- Insulates the steel wall between a cooled medicine store (25 °C) and a warmer equipment bay.
- Datum: y from the cabinet's front, z from the floor. The wall is a tray open toward the store; inside its flanges it measures y 56 to 847 and z 111 to 1,907.
- Blind rivets through the rear flange reach forward to y 842.
- Pack openings in the wall, corner radius 5: y 84 to 266, z 578 to 752; and y 96 to 256, z 347 to 530.
- Cable bushes at (y, z) = (800, 1760), (86, 980), (800, 440); their snap rims are 41 mm across on the store side.
- Six screws with 8 mm heads, driven from the store: y 76 and 276, at z 685, 800 and 915.
- A lift platform passes 27 mm from the sheet.
- Goes in after the tray is welded. 100 a year.

Foam board cut to shape and glued to the wall suits this: one flat piece, no tool, and nothing structural asked of it.

Thickness is limited by the lift. I take 20 mm, which leaves about 7 mm to the moving platform. Over some 1.34 m² and an assumed 10 K, with 0.035 W/m K, about 23 W comes through.

The board runs from y 58 to 838 and z 113 to 1,906. It therefore drops into the tray with about 2 mm at three edges. The rear edge stops short of the flange on purpose, 4 mm clear of the rivets' blind ends.

Apart from two notches that step back from the upper one, both pack openings repeat the wall's openings exactly, so no foam edge catches a carton. The cable holes are 44 mm, which clears the bushes' rims. The screw holes are 15 mm, wide enough for the heads and a driver, so the screws can be reached with the foam in place. The two at z 685 lie close to the upper pack opening: round holes would leave webs of 0.5 mm at y 84 and 2.5 mm at y 266, and foam that thin tears. Both are therefore notches 15 mm wide, open into the pack opening.

CAD program (FreeCAD, mm):

```python
"""Partition foam."""

import FreeCAD as App
import Part
from FreeCAD import Vector

TOP = 1910
DEPTH = 850
FLOOR = 110
SKIN = 1.2
FRONT, BACK, CEILING = 55, DEPTH - SKIN, TOP - SKIN  # the carcass behind the doors
WALL_FOAM = 20
PASSAGES = [(84, 266, 578, 752), (96, 256, 347, 530)]  # y and z of the partition's openings for orders and for rejects
LOOM_HOLES, LOOM_D = [(800, 1760), (86, 980), (800, 440)], 40  # y and z in the partition
SHUTTER_Y = 176
SHUTTER_GUIDE_Y = 100
SHUTTER_GUIDE_Z = 800
SHUTTER_GUIDE_SCREWS = (-115, 0, 115)
X = Vector(1, 0, 0)


def block(y0, y1, z0, z1):
    return Part.makeBox(WALL_FOAM, y1 - y0, z1 - z0, Vector(0, y0, z0))


def passage_cutter(y0, y1, z0, z1, r):
    box = block(y0, y1, z0, z1)
    return box.makeFillet(r, [e for e in box.Edges if e.BoundBox.XLength > WALL_FOAM / 2])


def slot(y0, y1, z, r):
    """A slot through the foam, from centre to centre of its round ends."""
    edges = [
        Part.LineSegment(Vector(0, y0, z - r), Vector(0, y1, z - r)).toShape(),
        Part.Arc(Vector(0, y1, z - r), Vector(0, y1 + r, z), Vector(0, y1, z + r)).toShape(),
        Part.LineSegment(Vector(0, y1, z + r), Vector(0, y0, z + r)).toShape(),
        Part.Arc(Vector(0, y0, z + r), Vector(0, y0 - r, z), Vector(0, y0, z - r)).toShape(),
    ]
    return Part.Face(Part.Wire(edges)).extrude(X * WALL_FOAM)


def holes(shape, points, d):
    for y, z in points:
        shape = shape.cut(Part.makeCylinder(d / 2, WALL_FOAM, Vector(0, y, z), X))
    return shape


SHUTTER_SCREWS = [(SHUTTER_Y + s * SHUTTER_GUIDE_Y, SHUTTER_GUIDE_Z + z) for s in (-1, 1) for z in SHUTTER_GUIDE_SCREWS]


def wall_foam():
    """It stops short of the rivets' blind ends."""
    return block(FRONT + 3, BACK - 11, FLOOR + 3, CEILING - 3)


part = wall_foam()
for passage in PASSAGES:
    part = part.cut(passage_cutter(*passage, 5))
part = holes(part, LOOM_HOLES, LOOM_D + 4)
part = holes(part, [p for p in SHUTTER_SCREWS if p[1] > PASSAGES[0][3]], 15)
(y0, z), (y1, _) = SHUTTER_SCREWS[::3]  # the lowest two open into the passage for orders: no thin web is left to tear
part = part.cut(slot(y0, y1, z, 7.5))

result = part.removeSplitter()
Part.show(result)
```
